- Repeated piece of a chain that encloses the cores of a 100 A, 500 V busbar length and lets a fitter bend it by hand.
- Hinges lie 15 mm apart, in the middle plane, with their axes across the poles. The chain must bend both ways to a centre-line radius of 80 mm or less.
- Couples to its own copy at each end, put together by hand. The rigid ends that the chain continues are 92 mm high.
- Four live cores, 8.9 mm, lie 7.5 and 22.5 mm either side of the centre line. Two earth cores, 6.8 mm, lie about 35 mm out; their 8.7 mm sleeved ends are drawn through. All slide as the chain bends.
- Each hinge bears up to 12 N m against its stop at full bend, and 13 N m when the length is held out on edge.
- A fault drives neighbouring poles apart with 39 N a link.
- Cores reach an estimated 80 °C. Halogen-free, 960 °C glow wire.
- 245,000 a year.

At 245,000 a year a good mould pays, so hinge, latch, stop and core walls are all moulded into one piece of PA6 V0. Loose hinge pins would have to be threaded by hand.

- **Hinge.** A round nose of 8.6 mm radius turns in the next socket with 0.2 mm of play, and closes the groove. It swings 12.5° each way: 7.5 / sin 6.25° = 69 mm radius.
- **Latch.** Two hidden hooks bite 1.1 mm. Held out on edge, one carries 13 N m / 0.086 m = 150 N. Nylon lets the socket bow as they snap in, but only once it is conditioned: dry from the mould, it can crack.
- **Stop.** Three tails and three horns cross each hinge and bear on the neighbour's inner walls, about 16 mm apart. Each carries 12 / (3 x 0.016) = 250 N across the chain, so the stop doesn't lever the hooks open.
- **Lanes.** Webs of 1.4 mm part the live cores, and webs of 1 mm part the outer ones from earth. Both take the fault force, as it drives an outer pole outward onto the thinner web. Live lanes are at least 9.4 mm wide, so the cores slide. Rounded skids lift them over the square ends of the outer webs and walls.

CAD program (CadQuery, mm):

```python
"""Link."""

import math
import cadquery as cq

HEIGHT = 92
THICK = 20
TOP, FRONT = HEIGHT / 2, -THICK / 2
POLE_PITCH = 15
POLES = [k * POLE_PITCH for k in (1.5, 0.5, -0.5, -1.5)]    # N, L1, L2, L3
BETWEEN = [-POLE_PITCH, 0, POLE_PITCH]
BARRIER_Z = 29                          # wall between the outer poles and earth
SIDES = (1, -1)
DRAFT, GAP = 0.6, 0.2                   # on moulded walls; play between mouldings
SLOPE = math.tan(math.radians(DRAFT))
ROOT_R = 0.4                            # in the inside corners of mouldings
PITCH = 15
SWING = 12.5                            # each way, for a bend radius of 69
LINK_WALL, LINK_EDGE_R = 1.2, 1
WEB = 1                                 # between an outer pole and earth; bears 39 N a link at 14 kA
MOUTH, SHOULDER, SEAT = 2, 5.2, 7.6     # from the hinge: end of the socket, start of the next face, start of the next top
EAR_T, EAR_TIP, EAR_CORNER, EAR_R = 2.4, 7, 5, 2            # tip and corners from the hinge
SOCKET_Y, SOCKET_Z = THICK / 2 - LINK_WALL, TOP - EAR_T
NOSE_R, NOSE_Z = SOCKET_Y - GAP, SOCKET_Z - GAP
NOSE_TIP, NECK_Y, SOCKET_FLOOR = 2.2, 8, 5.2
CATCH_L, CATCH_H, CATCH_LEAD = 2.9, 1.3, 0.8                # lug in a trough of the nose, which snaps into a notch of the ear's keel
KEEL_W, KEEL_LEAD, TROUGH_W = 10, (1, 0.7), 13.5            # the keel ends in a hook, whose ramp rides over the lug
CATCH_SLOT, CATCH_Z = (MOUTH, MOUTH + CATCH_L + GAP), NOSE_Z - CATCH_H
KEEL_Z = CATCH_Z + GAP / 2              # the keels centre the nose, so that both hooks keep their bite
LANE_Y, LANE_Z, LANE_R = 7.1, CATCH_Z - LINK_WALL, 0.6      # six lanes for the cores
OVERRUN = 5                             # degrees past full swing for which the lug's side toward the hinge clears the keel
STOPS = list(zip(BETWEEN, (1, -1, 1)))  # each web, and the side of its tail; its horn is on the other
STOP_WEB, LEAF_T, LEAF_PLAY = 1.4, 1.8, 0.25
LEAF_Z = (STOP_WEB / 2 + LEAF_PLAY, STOP_WEB / 2 + LEAF_PLAY + LEAF_T)  # from the middle of the web
TAIL_REACH, TAIL_FLANK, TAIL_ROOT = 13.8, 9.2, (-NOSE_TIP, 0.5)         # reaches count from the hinge that the leaf crosses
HORN_REACH, HORN_ROOT, HORN_Y = 7, (8.5, 10.2), 6.65
HORN_LEAD = (1.6, 0.45)                 # the nose's mouth flares where a horn or a live core enters: deep, wide
STOP_Y = LANE_Y - SLOPE * (NOSE_TIP + SHOULDER + LINK_WALL)             # the wall where they bear
SKID_X, SKID_W, SKID_H, SKID_R = (7.2, PITCH - SOCKET_FLOOR), 10, 0.7, 1.5      # the height is before rounding
SKID_Z = [side * z for z in (BARRIER_Z, LANE_Z + WEB / 2) for side in SIDES]
THROAT_W = 7                            # over this width, each edge that a live core bends round is taken off


def mid(span):
    return (span[0] + span[1]) / 2


def size(span):
    return abs(span[1] - span[0])


def about(centre, width):
    return centre - width / 2, centre + width / 2


def signed(side, span):
    return side * span[0], side * span[1]


def drafted(plane, wide, high, deep, radius=0):
    foot = cq.Sketch().rect(wide, high)
    if radius:
        foot = foot.vertices().fillet(radius)
    return cq.Workplane(plane).placeSketch(foot).extrude(deep, taper=DRAFT)


def pad(x, y, z, radius=0):
    """A moulded block or pocket that stands on y[0] and narrows by its draft toward y[1]."""
    plane = cq.Plane((mid(x), y[0], mid(z)), (1, 0, 0), (0, y[1] - y[0], 0))
    return drafted(plane, size(x), size(z), size(y), radius)


def core(x, y, z, radius=0):
    """A cored passage that opens at x[0] and narrows by its draft toward x[1]."""
    plane = cq.Plane((x[0], mid(y), mid(z)), (0, 1, 0), (x[1] - x[0], 0, 0))
    return drafted(plane, size(y), size(z), size(x), radius)


def pair(x, z):
    return [(x, side * z) for side in SIDES]


def outline(*half):
    """A polygon that is symmetric about its first axis, from the corners of its upper half, right to left."""
    return [*half, *[(u, -v) for u, v in reversed(half) if v]]


def slab(plane, points, reach):
    """A polygon extruded by reach to each side of its plane."""
    return cq.Workplane(plane).workplane(offset=-reach).polyline(points).close().extrude(2 * reach)


def sleeve_block(top, start, end):
    """Across a link: parted at y = 0, with draft to both faces."""
    edge = top - SLOPE * THICK / 2
    return (
        cq.Workplane("YZ", origin=(start, 0, 0))
        .polyline(outline((-FRONT, edge), (0, top), (FRONT, edge)))
        .close()
        .extrude(end - start)
        .edges("|X and (<Y or >Y)")
        .fillet(LINK_EDGE_R)
    )


def lanes(top=LANE_Z, barrier=BARRIER_Z, web=WEB, stop_web=STOP_WEB):
    edges = [-top, *about(-barrier, web), *[edge for z in BETWEEN for edge in about(z, stop_web)], *about(barrier, web), top]
    return list(zip(edges[::2], edges[1::2]))


def beside_webs(way, span=LEAF_Z):
    """Where the tails (way -1) or the horns (way 1) lie across the poles."""
    return [sorted(z - way * side * edge for edge in span) for z, side in STOPS]


def narrowed(lane, way):
    """What the roots of the tails or of the horns leave of a lane."""
    low, high = lane
    for leaf in beside_webs(way):
        if lane[0] < mid(leaf) < lane[1]:
            low, high = (leaf[1], high) if mid(leaf) < mid(lane) else (low, leaf[0])
    return low, high


def flank(reach):
    """Half the width of a tail or horn so far from the hinge, at which it lies flat on the next link's wall at full swing."""
    return STOP_Y / math.cos(math.radians(SWING)) - reach * math.tan(math.radians(SWING))


def stop_leaves(way, root, tip, plan):
    leaves = cq.Workplane()
    for z in beside_webs(way):
        leaves = leaves.union(core((root, tip), about(0, THICK), z))
    leaves = leaves.intersect(slab("XY", outline(*plan), HEIGHT))
    return leaves.edges("|Z").edges(">X" if way > 0 else "<X").fillet(ROOT_R)


def horns(hinge):
    """Each on a root that stands on the socket's floor, and ties it to its web and to both walls."""
    floor, tip = hinge - SOCKET_FLOOR, hinge + HORN_REACH
    knee = hinge + (flank(0) - HORN_Y) / math.tan(math.radians(SWING))
    stops = stop_leaves(1, floor, tip, [(tip, flank(HORN_REACH)), (knee, HORN_Y), (floor, HORN_Y + SLOPE * (knee - floor))])
    for z in beside_webs(1, (-STOP_WEB / 2, LEAF_Z[1])):
        stops = stops.union(core((floor, hinge - PITCH + HORN_ROOT[1]), about(0, 2 * (SOCKET_Y + GAP)), z))
    return stops


def tails():
    return stop_leaves(-1, -NOSE_TIP, -TAIL_REACH, [(-NOSE_TIP, NECK_Y), (-TAIL_FLANK, flank(TAIL_FLANK)), (-TAIL_REACH, flank(TAIL_REACH))])


def mouth_leads():
    (deep, wide), mouth = HORN_LEAD, -NOSE_TIP
    flare = outline((mouth + 2 * deep, LANE_Y - wide), (mouth, LANE_Y + wide))
    leads = cq.Workplane()
    for low, high in beside_webs(1, (STOP_WEB / 2 + GAP / 2, LEAF_Z[1] + ROOT_R)) + [about(z, THROAT_W) for z in POLES]:
        leads = leads.union(cq.Workplane(origin=(0, 0, low)).polyline(flare).close().extrude(high - low))
    return leads


def socket_room(hinge, reach=EAR_TIP):
    """The room for a nose, from the socket's floor to reach beyond the hinge. It leaves a keel under each ear."""
    floor, mouth = hinge - SOCKET_FLOOR, hinge + reach
    room = core((mouth, floor), about(0, 2 * (SOCKET_Y + SLOPE * reach)), about(0, 2 * (SOCKET_Z + SLOPE * reach)), ROOT_R)
    for side in SIDES:
        room = room.cut(core((floor, mouth), about(0, KEEL_W), signed(side, (KEEL_Z, TOP)), ROOT_R))
    return room


def ear_rooms(hinge):
    """What is open between the ears, from both faces: the notch in each keel, and the room beside its hook."""
    mouth, hook = hinge + CATCH_SLOT[0] + SLOPE * FRONT, hinge + CATCH_SLOT[1] - SLOPE * FRONT
    between = about(0, 2 * (SOCKET_Z + GAP))
    return [room for side in SIDES for room in (((mouth, hook), (side * FRONT, 0), between),
                                                ((mouth, hinge + SEAT), (side * FRONT, -side * (KEEL_W / 2 - ROOT_R - GAP)), between))]


def socket(start, hinge):
    """A sleeve from start to its mouth beyond the hinge, with a hooked ear at the top and the bottom."""
    tip, corner, half = hinge + EAR_TIP, hinge + EAR_CORNER, THICK / 2
    plan = (
        cq.Workplane(origin=(0, 0, -HEIGHT))
        .moveTo(start, 0)
        .lineTo(start + SLOPE * half, half)
        .lineTo(corner, half)
        .threePointArc((tip, 0), (corner, -half))
        .lineTo(start + SLOPE * half, -half)
        .close()
        .extrude(2 * HEIGHT)
        .edges("|Z")
        .edges(">X")
        .fillet(EAR_R)
    )
    sleeve = sleeve_block(TOP, start, hinge + SEAT).intersect(plan).cut(socket_room(hinge))
    for room in ear_rooms(hinge):
        sleeve = sleeve.cut(pad(*room))
    return sleeve.cut(slab("XZ", outline((tip, KEEL_Z + KEEL_LEAD[1]), (tip - KEEL_LEAD[0], KEEL_Z)), KEEL_W))


def catch_lugs():
    """Each is round about the hinge toward the hook, with two flanks that lie flat on it at full swing, and is swept back toward the keel."""
    near, far = about(mid(CATCH_SLOT), CATCH_L)
    swing = math.radians(SWING)
    tangent, wide = (far * math.cos(swing), far * math.sin(swing)), KEEL_W / 2 - ROOT_R - GAP
    sweep_back, relief = wide * math.tan(swing), wide * math.tan(math.radians(SWING + OVERRUN))
    back = far / math.cos(swing) - sweep_back
    lugs = (
        cq.Workplane(origin=(0, 0, -NOSE_Z))
        .moveTo(near, 0)
        .lineTo(near + relief, wide)
        .lineTo(back, wide)
        .lineTo(*tangent)
        .threePointArc((far, 0), (tangent[0], -tangent[1]))
        .lineTo(back, -wide)
        .lineTo(near + relief, -wide)
        .close()
        .extrude(2 * NOSE_Z)
    )
    ramps = outline((PITCH, NOSE_Z), (mid(CATCH_SLOT), NOSE_Z), (near - GAP, NOSE_Z - CATCH_LEAD))
    return lugs.intersect(slab("XZ", ramps, KEEL_W))


def nose(end):
    """The round nose about x = 0 with a lug in each trough, and the face behind it as far as end."""
    shoulder = outline((PITCH, THICK), (SHOULDER, -FRONT), (SHOULDER - GAP / 2, SOCKET_Y), (SHOULDER - ROOT_R, NECK_Y), (0, NECK_Y))
    plan = cq.Workplane(origin=(0, 0, -HEIGHT)).circle(NOSE_R).extrude(2 * HEIGHT).union(slab("XY", shoulder, HEIGHT))
    troughs = (
        cq.Workplane("YZ", origin=(-PITCH, 0, 0))
        .pushPoints(pair(0, mid((CATCH_Z, TOP))))
        .rect(TROUGH_W, TOP - CATCH_Z)
        .extrude(2 * PITCH)
        .edges("|X")
        .fillet(ROOT_R)
    )
    return (
        sleeve_block(NOSE_Z, -NOSE_TIP, end)
        .intersect(plan)
        .cut(troughs)
        .union(catch_lugs())
        .cut(mouth_leads())
    )


def skids():
    section = outline((SKID_X[1], WEB / 2), (mid(SKID_X), WEB / 2 + SKID_H), (SKID_X[0], WEB / 2))
    ridge = slab("XZ", section, SKID_W / 2).edges(">Z or <Z").fillet(SKID_R)
    ridges = cq.Workplane()
    for z in SKID_Z:
        ridges = ridges.union(ridge.translate((0, 0, z)))
    return ridges


floor, across = PITCH - SOCKET_FLOOR, about(0, 2 * LANE_Y)
link = socket(SEAT, PITCH).union(nose(floor - GAP))
for lane in lanes():
    if narrowed(lane, -1) == lane:
        link = link.cut(core((-NOSE_TIP, HORN_ROOT[0]), across, lane, LANE_R if narrowed(lane, 1) == lane else LEAF_PLAY))
    else:                                               # beyond the tails' roots the lane opens toward the socket
        link = link.cut(core(TAIL_ROOT, across, narrowed(lane, -1), LANE_R))
        link = link.cut(core((floor, TAIL_ROOT[1]), across, lane, LEAF_PLAY))
    link = link.cut(core((floor, SHOULDER + LINK_WALL), about(0, 2 * NOSE_R), narrowed(lane, 1), ROOT_R))

result = link.union(tails()).union(horns(PITCH)).union(skids())
```
